- Locks a cable plug on a round tube, by itself, and frees it at a finger's press of 20 N or less.
- Datum: the tube's axis and rim. x runs along the press, positive to the button's side; heights run up the tube.
- Tube: 17.4 mm across, with a 20° cone at the rim and a 14.6 mm groove at 3.2 to 5.8 mm. It enters from above and can sit at any angle.
- Pull on the tube: 100 N.
- Slot in the plug: 7.6 × 5.6 mm at its inner end, centred 10.6 mm beside the axis at height 2.8 mm, greased. Each side has 0.6° of draft, which opens the slot toward the button. It runs from x = −9.3 mm to the plug's side at 10.5 mm, and widens by 2 mm toward the tube above 3.2 mm. Round its mouth the plug's side is sunk by 1.2 mm for the finger.
- A 2.8 mm wide window in the slot's roof runs from x = 2.4 to 7 mm, centred 13.3 mm beside the axis.
- Spring: 3.2 mm across, 7.7 mm long when fitted, on the slot's end.
- −40 to 125 °C, V-0; 100,000 a year.

The tooth must move away from the tube when the button is pressed, so it hooks round the tube's far side, and the body is cut away to let the tube pass.

- The tooth reaches to 7.4 mm from the axis, 1.3 mm behind the tube's lip. It lies at 40° to the press, so it is clear after 1.3 / cos 40° = 1.7 mm. The body ends 2.2 mm short of the slot's end, which sets the stroke.
- Its square underside takes the pull. With play taken up I estimate 3.3 mm² of contact, or 30 MPa at 100 N, to be tested. That calls for glass-filled polyamide 6.
- A 20° ramp on top lets the tube push the tooth aside.
- A spring arm, 0.8 mm thick and 7.5 mm long, carries a barb that rises into the window and keeps the latch in. The slot's draft lifts the roof by 0.17 mm at the window, so the barb is pressed down 0.63 mm at assembly, and the arm strains by about 1.3%.
- A pocket 5.5 mm deep holds the spring.

Injection moulding gives all this in one piece.

The model, in CadQuery:

```python
"""Button latch.

x is the brief's. y and z start at the middle of the latch's section, 10.6 mm beside
the tube's axis and 2.8 mm above its rim; y runs toward the tube, z up it.
WELL_FLOOR and LATCH_Z are heights in the plug, where the tube's rim sits at WELL_FLOOR.
"""

from math import cos, radians, sin, tan
import cadquery as cq

DRAFT = 0.6
PLAY = 0.15
TUBE_D = 17.4
LIP_H = 3.2
WELL_FLOOR = 12
LATCH_Y = -10.6
LATCH_Z = 14.8
LATCH_W = 7.4
LATCH_H = 5.4
LATCH_TAIL, BUTTON_FACE, STROKE = -7.1, 10.9, 2.2
TOOTH_R, TOOTH_ANGLE, TOOTH_REACH, RAMP = 7.4, 40, 2, 20  # lip and tooth share the ramp's angle
TOOTH_Z = WELL_FLOOR + LIP_H + PLAY - LATCH_Z
ARM_W, ARM_T, ARM_ROOT, ARM_END, BARB_H = 2, 0.8, -0.5, 7, 0.9
ARM_Y = (ARM_W - LATCH_W) / 2
SPRING_D = 3.2
SPRING_L = 7.7
SPRING_Y = -0.9
SLOT_END = LATCH_TAIL - STROKE


def drawn(plane, length, *points):
    """Extrudes an outline evenly to both sides of its plane."""
    return cq.Workplane(plane).polyline(points).close().extrude(length / 2, both=True)


w, h = LATCH_W / 2, LATCH_H / 2
across = cq.Vector(-cos(radians(TOOTH_ANGLE)), -sin(radians(TOOTH_ANGLE)), 0)
tooth = cq.Plane((0, -LATCH_Y, 0), across, across.cross(cq.Vector(0, 0, 1)))
clear, land = TUBE_D / 2 + 0.25, TOOTH_Z + 0.2

length = BUTTON_FACE - LATCH_TAIL
spread = 2 * length * tan(radians(DRAFT))
part = (
    cq.Workplane("YZ", origin=(LATCH_TAIL, 0, 0))
    .rect(LATCH_W, LATCH_H)
    .workplane(offset=length)
    .rect(LATCH_W + spread, LATCH_H + spread)
    .loft()  # it tapers as its slot does
    .edges(">X")
    .fillet(0.6)
)

# finger ridge
part = part.union(
    cq.Workplane("XY", origin=(BUTTON_FACE, w - 1.6, 0)).box(0.5, 0.7, LATCH_H - 1.8)
)

# hook
part = part.union(
    cq.Workplane("XY", origin=(LATCH_TAIL, w, TOOTH_Z))
    .box(4, TOOTH_REACH, h - TOOTH_Z, centered=False)
)

# room for the tube over the stroke, less the ramped tooth
room = (
    cq.Workplane("XY")
    .pushPoints([(STROKE / 2, -LATCH_Y)])
    .slot2D(STROKE + 2 * clear, 2 * clear)
    .extrude(LATCH_H, both=True)
    .cut(
        drawn(
            tooth, 12,
            (TOOTH_R, TOOTH_Z), (12, TOOTH_Z), (12, h),
            (TOOTH_R + (h - land) * tan(radians(RAMP)), h), (TOOTH_R, land),
        )
    )
)
part = part.cut(room)

# Spring arm with the barb that keeps the latch in
part = part.cut(
    cq.Workplane("XY", origin=(ARM_ROOT, -w - 1, -LATCH_H))
    .box(ARM_END - ARM_ROOT + 1, ARM_W + 2, 2 * LATCH_H, centered=False)
)
part = part.cut(  # the button is hollow from below
    cq.Workplane("XY", origin=(ARM_END + 1.35, 0, -LATCH_H))
    .box(2.7, LATCH_W - 2.6, LATCH_H + TOOTH_Z, centered=(True, True, False))
)
part = part.union(
    drawn(
        cq.Plane.named("XZ", (0, ARM_Y, 0)), ARM_W,
        (ARM_ROOT, h - ARM_T), (ARM_END, h - ARM_T), (ARM_END, h + BARB_H),
        (ARM_END - 0.4, h + BARB_H), (ARM_END - 2.2, h), (ARM_ROOT, h),
    )
)

# Spring bore, widening towards the tail
bore_r = SPRING_D / 2 + PLAY
part = part.cut(
    cq.Workplane("YZ", origin=(SLOT_END, SPRING_Y, 0))
    .circle(bore_r + SPRING_L * tan(radians(DRAFT)))
    .workplane(offset=SPRING_L)
    .circle(bore_r)
    .loft()
)

result = part
```
